A cast robot link has a round recess of 112 mm in its curved flank, through which the elbow joint's screws are tightened. Close it, flush with the flank, against dust and spatter.

Heights count from the recess's flat floor. The flank's surface, supplied as a CAD face, lies about 59 mm up at the centre, 76 mm at the end toward the shoulder and 36 mm at the opposite end. It falls a few millimetres toward both sides. On its shoulder half the recess opens into the link's hollow, and only a rim about 10 mm deep is left under the flank. The floor has two M5 threads, 42 mm to each side of the centre, across the link's length. M10 screw heads, up to 12 mm high, stand between them on the same 84 mm circle. The cap carries no load beyond an occasional knock and comes off when the joint is serviced. Forty are needed each year.

The outer face follows a doubly curved casting, and 40 a year don't pay for a mould. I have it sintered from PA12 powder, which forms any surface without a tool.

The cap is a skin that copies the flank, 3 mm thick in the direction of the recess's axis. Its diameter of 109 mm leaves 1.5 mm all round for the variation of a cast recess. It needs no side wall, since the casting provides one: the recess's own wall on one half, and the hollow link's walls on the other.

Two posts of 15 mm run from the skin down to the floor and set the height. They stand on the threads and pass between the joint's screw heads. Each is counterbored from outside until 8 mm remain under the M5 head. A short 16 mm screw then clamps solid plastic at the floor, and not the thin skin. The counterbores leave 2.5 mm of wall in the posts.

Left open, the 1.5 mm gap round the skin would let in dust, and fine spatter too. I have it filled flush with elastic sealant, over the skin's 3 mm, once the cap is screwed down. The sealant is a paste that doesn't sag, since nothing lies behind the gap to hold it. The bead is cut when the joint is serviced, and then renewed.

CAD program (build123d, mm):

```python
"""Elbow cap, drawn in its place on the link: the recess's axis runs along X at z = 780, its floor lies on x = 128, the flank looks to +X and the shoulder lies toward -Z."""

import math
from bisect import bisect
from collections import namedtuple
from functools import cache
from itertools import accumulate
from build123d import *

CLEARANCE = {3: 3.4, 4: 4.5, 5: 5.5, 6: 6.6, 8: 9, 10: 11, 12: 13.5, 16: 17.5, 20: 22}  # ISO 273 medium
COUNTERBORE = {3: 6.5, 4: 8, 5: 10, 6: 11, 8: 15, 10: 18, 12: 20}
DRAFT = 1.5
Reducer = namedtuple("Reducer", "out_d pilot out_pcd out_n out_m deep body nose flange front back length pcd n m bore in_d")
SHOULDER = Reducer(160, 70, 126, 8, 12, 26, 186, 5, 221, 26, 50, 78, 204, 12, 10, 0, 40)
ELBOW = Reducer(112, 50, 84, 6, 10, 22, 133, 5, 159, 24, 42, 63, 146, 12, 6, 0, 32)
LINK_L = 780
HUB_X = 110
HUB_PLATE = 18
LINK_HUBS = {0: (SHOULDER, 200, 158), LINK_L: (ELBOW, 152, 112)}  # reducer, hub, recess
LINK_ROWS = [(-111, 115, 139, 16), (-102, 115, 143, 46), (-80, 115, 151, 78), (-45, 115, 164, 103), (0, 115, 180, 112), (50, 118, 196, 108),
             (117, 124, 214, 97), (216, 127, 228, 86), (348, 131, 233, 79), (480, 135, 233, 75), (580, 135, 228, 74), (645, 135, 221, 75),
             (711, 131, 208, 78), (780, 121, 187, 81), (815, 119, 173, 74), (842, 119, 161, 53), (855, 119, 155, 33), (861, 119, 152, 13)]  # z along the link from the shoulder's axis, x of the inner and the outer flank, half width
CENTRE = [(0, 0)]
ADD, CUT, KEEP = Mode.ADD, Mode.SUBTRACT, Mode.INTERSECT
PLANES = {"X": Plane.YZ, "Y": Plane.XZ, "Z": Plane.XY}


def point(axis, spot, at):
    """A spot names the two other coordinates, in the order x, y, z."""
    u, v = spot
    return {"X": (at, u, v), "Y": (u, at, v), "Z": (u, v, at)}[axis]


def seats(way, at, spots=CENTRE, turn=0):
    """Places on a face that looks along way, such as "-X"."""
    axis, sign = way[1], 1 if way[0] == "+" else -1
    return [Plane(point(axis, s, at), PLANES[axis].x_dir, point(axis, (0, 0), sign)).location * Rot(0, 0, turn) for s in spots]


def outline(points):
    """A sketch through (u, v) or (u, v, corner radius)."""
    with BuildSketch(mode=Mode.PRIVATE) as sketch:
        Polygon(*[p[:2] for p in points], align=None)
        for u, v, radius in (p for p in points if len(p) == 3):
            fillet(sketch.vertices().sort_by_distance((u, v, 0))[0], radius)
    return sketch.sketch


def revolved(axis, profile, spots=CENTRE, mode=ADD):
    """profile: (diameter, place along the axis) or with a corner radius."""
    solid = revolve(Plane.XZ * outline([(p[0] / 2, *p[1:]) for p in profile]), Axis.Z, mode=Mode.PRIVATE)
    with Locations(*seats("+" + axis, 0, spots)):
        add(solid, mode=mode)


def rod(axis, d, start, end, spots=CENTRE, mode=ADD):
    with Locations(*seats("+" + axis, (start + end) / 2, spots)):
        Cylinder(d / 2, abs(end - start), mode=mode)


def screw_holes(axis, m, start, end, spots=CENTRE, sunk=0):
    """Clearance holes, counterbored from start by sunk."""
    step = start + math.copysign(sunk, end - start)
    mouth = [(COUNTERBORE[m], start), (COUNTERBORE[m], step)] if sunk else []
    revolved(axis, [(0, start), *mouth, (CLEARANCE[m], step), (CLEARANCE[m], end), (0, end)], spots, CUT)


def cast_section(x, y0, y1, half, n):
    """The outline across X: y0 to y1 along the parting, half to each side of it. n: 2 an ellipse, 6 nearly square."""
    y, wide, edges = (y0 + y1) / 2, (y1 - y0) / 2, []
    lean = math.tan(math.radians(DRAFT)) * half * min(n - 2, 1.5)
    turns = [k * math.pi / 400 for k in range(401)]
    rise = [abs(math.sin(t)) ** (2 / n) if 0 < k < 400 else 0 for k, t in enumerate(turns)]
    for high in (half, -half):
        fine = [(x, y + (wide - lean * r) * math.copysign(abs(math.cos(t)) ** (2 / n), math.cos(t)), high * r) for t, r in zip(turns, rise)]
        run = [0, *accumulate(math.dist(a, b) for a, b in zip(fine, fine[1:]))]
        spots = [(bisect(run, run[-1] * k / 12) - 1, run[-1] * k / 12) for k in range(1, 12)]
        inner = [Vector(fine[i]) + (Vector(fine[i + 1]) - Vector(fine[i])) * ((s - run[i]) / (run[i + 1] - run[i])) for i, s in spots]
        ways = [Vector(0, -lean, way * high).normalized() * (run[-1] / 12) for way in (1, -1)]
        edges.append(Edge.make_spline([Vector(fine[0]), *inner, Vector(fine[-1])], ways, parameters=list(range(13)), scale=False))
    return Wire(edges)


def evened(rows, count):
    """Rows at even steps, on curves through the given ones that never overshoot them."""
    steps = [math.hypot(b[0] - a[0], max(abs(v - u) for u, v in zip(a[1:4], b[1:4]))) for a, b in zip(rows, rows[1:])]
    rates = [[(v - u) / h for u, v in zip(a, b)] for a, b, h in zip(rows, rows[1:], steps)]
    slopes = [rates[0], *([2 * p * q / (p + q) if p * q > 0 else 0 for p, q in zip(a, b)] for a, b in zip(rates, rates[1:])), rates[-1]]
    for i in range(count):
        s, k = i * sum(steps) / (count - 1), 0
        while k < len(steps) - 1 and s > steps[k]:
            s, k = s - steps[k], k + 1
        t, h = s / steps[k], steps[k]
        yield [(1 + 2 * t) * (1 - t) ** 2 * a + t * (1 - t) ** 2 * h * p + t * t * (3 - 2 * t) * b + t * t * (t - 1) * h * q
               for a, b, p, q in zip(rows[k], rows[k + 1], slopes[k], slopes[k + 1])]


def lofted(rows, parting, count=28):
    """A flowing cast body through rows (along, from, to, half, fullness), laid in the parting plane."""
    return Solid.make_loft([parting * cast_section(*row) for row in evened(rows, count)])


LINK_PARTING = Plane((0, 0, 0), (0, 0, 1), (0, 1, 0))
HUB_FLOOR = HUB_X + HUB_PLATE


def cap_posts(z):
    r = LINK_HUBS[z][0].out_pcd / 2
    return [(-r, z), (r, z)]


@cache
def link_loft():
    return lofted([(*row, 3.5) for row in LINK_ROWS], LINK_PARTING, 44)


z = LINK_L

with BuildPart() as hollow:
    add(Pos(-3, 0, 0) * link_loft())
    rod("X", 15, HUB_FLOOR, 240, cap_posts(z), CUT)
with BuildPart() as cap:
    rod("X", LINK_HUBS[z][2] - 3, HUB_FLOOR, 230, [(0, z)])  # the gap of 1.5 all round is filled with elastic sealant
    add(link_loft(), mode=KEEP)
    add(hollow.part, mode=CUT)
    screw_holes("X", 5, 240, HUB_FLOOR, cap_posts(z), sunk=240 - HUB_FLOOR - 8)

result = cap.part
```
